Body of an inspection camera's lighting dome, 60 a year. Sizes in mm: z from the dome's underside, radii from the line of view.

- Above, at z 62: a housing with a centring recess 52 across, 2 deep, and a 40 view opening. M4 threads at x ±32, y −44 and 49.
- Below, at z 7: a rim, with six 2.9 tapping screws at radius 68.5, every 60° from 15°.
- Low lamps: twelve boards, 14 × 10, every 30° at radius 75, z 14, shining inward.
- Middle lamps: twelve holders, 15 wide, between them. They rest from outside on flats at radius 73.7. Their wedges reach inward to radius 64.5, at z 41.5 to 49.2. Each has one 2.2 tapping screw, at z 37.3, 4 off centre.
- The lamps come in eight modules of three, each on a sheet carrier outside the dome. The carriers' bands are twelve-sided, with inner flats at radius 76.2: the lower ones at z 25.5 to 34, the upper ones at z 49.5 to 58. The lower modules come up with the rim, on feet 15.6 wide that reach in to radius 67 at z 7. An upper module is pushed on sideways, with its three holders together.
- Under the roof: a ring board, 96 across, with four 2.2 tapping screws at radius 28.5; its cable comes from above, to a socket 19.3 × 3.2 at x 42.5, lengthwise along y.
- Four low-lamp leads climb inside, out of the light.
- Load: 0.35 kg, shaken at 1 g.

Twenty-four windows, twelve flat lamp seats and bosses facing inward and downward would take many set-ups to mill, and 60 a year do not justify a mould. Powder printing in PA12 forms them all at once, and the part is dyed black.

The basis is a drum with a 3 mm wall, 147 outside, under a 4 mm roof. A twelve-sided band on the outside, at radius 73.7, gives the holders their flats. Two more, at radius 75.9, follow the carriers with 0.3 of play.

The low windows are 17 wide and reach up to z 23, so they clear the 14 × 10 boards and the 15.6 wide feet. The middle windows are 27 wide, so wires can pass beside each wedge. The width also lets an upper module on: its outer two wedges go in 30° askew, and over their 9.2 of depth they shift 9.2 × tan 30° = 5.3 sideways. With half the wedge, 7.5, that takes 12.8 of the 13.5 on that side.

A 51.6 spigot, 1.5 high, centres the dome in the housing's recess. Its 48 opening is wider than the view. A slot in the roof lets the ring board's cable through.

Bosses with pilot holes take the tapping screws directly. Eight small open hooks on the inner wall, two to a lead, hold the low lamps' leads against it.

CAD program (FreeCAD, mm):

```python
"""Dome frame."""

import math
import FreeCAD as App
import Part
from FreeCAD import Vector

BACK = Vector(0, 1, 0)
UP = Vector(0, 0, 1)
CLEAR = {2: 2.4, 2.5: 2.9, 3: 3.4, 4: 4.5}


def both(v, about=0):
    return [about - v, about + v]


def polar(r, angle, z):
    """A point round an upright axis; the angle counts from the front toward the right."""
    return Vector(r * math.sin(math.radians(angle)), -r * math.cos(math.radians(angle)), z)


def block(x0, x1, y0, y1, z0, z1):
    return Part.makeBox(x1 - x0, y1 - y0, z1 - z0, Vector(x0, y0, z0))


def disc(d, z0, z1):
    return Part.makeCylinder(d / 2, z1 - z0, Vector(0, 0, z0))


DOME_H = 62
SPLITTER_W = 56
CHEEK_T = 8
CHEEK_X = (SPLITTER_W + CHEEK_T) / 2
DOME_SCREW_YS = (-44, 49)  # unequal, so that the dome fits one way only
SPIGOT_D, SPIGOT_H = 51.6, 1.5
FACETS, FACET = 12, 30
RIM_H = 7
RIM_SCREW_R = 68.5
CARRIER_IN = 76.2
CARRIER_BEND = 1
BAND_H = 8.5
LOWER_BAND_TOP = 34
UPPER_BAND_TOP = 58
WALL_D, WALL_BORE, SEAT_APOTHEM, ROOF_T, CROWN_D, BAND_PLAY = 147, 141, 73.7, 4, 48, 0.3
LOWER_WINDOW_W, LOWER_WINDOW_TOP, UPPER_WINDOW_W = 17, 23, 27
TAPPING_PILOT = 1.7
HOOK_W, HOOK_H, HOOK_R, HOOK_BORE, HOOK_MOUTH, HOOK_ZS = 5, 3, 69.2, 2.2, 1.4, (29, 45)  # they hold the lower modules' leads out of the light
HOLDER_SCREW_X = -4
HOLDER_SCREW_Z = 37.3
WEDGE_Z = 41.5
WEDGE_FILLET = 2.1
HOLDER_BOSS_L = 7.5
RING_HOLE_R = 28.5
RING_SOCKET_R = 42.5
RING_BOSS_H = 2
LOWER_ANGLES, UPPER_ANGLES = [k * FACET for k in range(FACETS)], [(k + 0.5) * FACET for k in range(FACETS)]
LOWER_QUADRANTS = LOWER_ANGLES[2::3]
RING_BOARD_Z = DOME_H - ROOF_T - RING_BOSS_H
RING_HOLES = [polar(RING_HOLE_R, a, RING_BOARD_Z) for a in (45, 135, 225, 315)]
RIM_HOLES = [polar(RIM_SCREW_R, a, RIM_H) for a in UPPER_ANGLES[::2]]
ROOF_HOLES = [Vector(x, y, DOME_H - ROOF_T) for x in both(CHEEK_X) for y in DOME_SCREW_YS]


def prism(apothem, z0, z1, turn=0):
    """A twelve-sided prism; unturned, it has a flat to the front."""
    r = apothem / math.cos(math.radians(FACET / 2))
    corners = [polar(r, (k + 0.5) * FACET + turn, z0) for k in range(FACETS)]
    solid = Part.Face(Part.makePolygon(corners + corners[:1])).extrude(Vector(0, 0, z1 - z0))
    return solid.makeFillet(CARRIER_BEND, [e for e in solid.Edges if e.BoundBox.ZLength > 1])


def round_dome(shape, angles):
    return [shape.rotated(Vector(0, 0, 0), UP, a) for a in angles]


def make_lead_hook():
    hook = block(*both(HOOK_W / 2), -WALL_BORE / 2 - 1, HOOK_BORE - HOOK_R, 0, HOOK_H)
    hook = hook.cut(Part.makeCylinder(HOOK_BORE / 2, HOOK_H, Vector(0, -HOOK_R, 0)))
    return hook.cut(block(*both(HOOK_MOUTH / 2), -HOOK_R, 0, 0, HOOK_H))


ceiling, wall, bore = DOME_H - ROOF_T, WALL_D / 2, WALL_BORE / 2

dome = disc(WALL_D, RIM_H, ceiling).multiFuse([
    Part.makeCone(wall, wall - ROOF_T, ROOF_T, Vector(0, 0, ceiling)),
    prism(CARRIER_IN - BAND_PLAY, LOWER_BAND_TOP - BAND_H, LOWER_BAND_TOP),
    prism(SEAT_APOTHEM, LOWER_BAND_TOP, UPPER_BAND_TOP, FACET / 2),
    prism(CARRIER_IN - BAND_PLAY, UPPER_BAND_TOP - BAND_H, UPPER_BAND_TOP, FACET / 2),
]).removeSplitter()
cavity = disc(WALL_BORE, RIM_H, ceiling)
cavity = cavity.makeFillet(6, [e for e in cavity.Edges if e.BoundBox.ZMin > ceiling - 1])
dome = dome.cut(cavity)
dome = dome.fuse(disc(SPIGOT_D, DOME_H, DOME_H + SPIGOT_H)).removeSplitter()
dome = dome.cut(disc(CROWN_D, ceiling, DOME_H + SPIGOT_H))

lower_window = block(*both(LOWER_WINDOW_W / 2), -CARRIER_IN, 2 - bore, RIM_H, LOWER_WINDOW_TOP)
dome = dome.cut(round_dome(lower_window, LOWER_ANGLES))

holder_screw = Vector(HOLDER_SCREW_X, -SEAT_APOTHEM, HOLDER_SCREW_Z)
holder_boss = Part.makeCylinder(2.8, HOLDER_BOSS_L, holder_screw, BACK)
holder_pilot = Part.makeCylinder(TAPPING_PILOT / 2, HOLDER_BOSS_L, holder_screw, BACK)
upper_window = block(*both(UPPER_WINDOW_W / 2), -CARRIER_IN, 4 - bore, WEDGE_Z - WEDGE_FILLET + 0.2, UPPER_BAND_TOP - BAND_H)
dome = dome.multiFuse(round_dome(holder_boss, UPPER_ANGLES)).removeSplitter()
dome = dome.cut(round_dome(holder_pilot, UPPER_ANGLES))
dome = dome.cut(round_dome(upper_window, UPPER_ANGLES))

hook = make_lead_hook()
additions = []
for z in HOOK_ZS:
    additions += round_dome(hook.translated(Vector(0, 0, z)), [a - FACET for a in LOWER_QUADRANTS])
additions += [Part.makeCylinder(3.75, 12, p) for p in RIM_HOLES]
additions += [Part.makeCylinder(2.8, RING_BOSS_H, p) for p in RING_HOLES]
dome = dome.multiFuse(additions).removeSplitter()

holes = [Part.makeCylinder(1.15, 10.5, p) for p in RIM_HOLES]
holes += [Part.makeCylinder(TAPPING_PILOT / 2, RING_BOSS_H + ROOF_T, p) for p in RING_HOLES]
holes.append(block(*both(5.5, RING_SOCKET_R), *both(14), ceiling, DOME_H))
holes += [Part.makeCylinder(CLEAR[4] / 2, ROOF_T, p) for p in ROOF_HOLES]
dome = dome.cut(holes)

result = dome.removeSplitter()
Part.show(result)
```
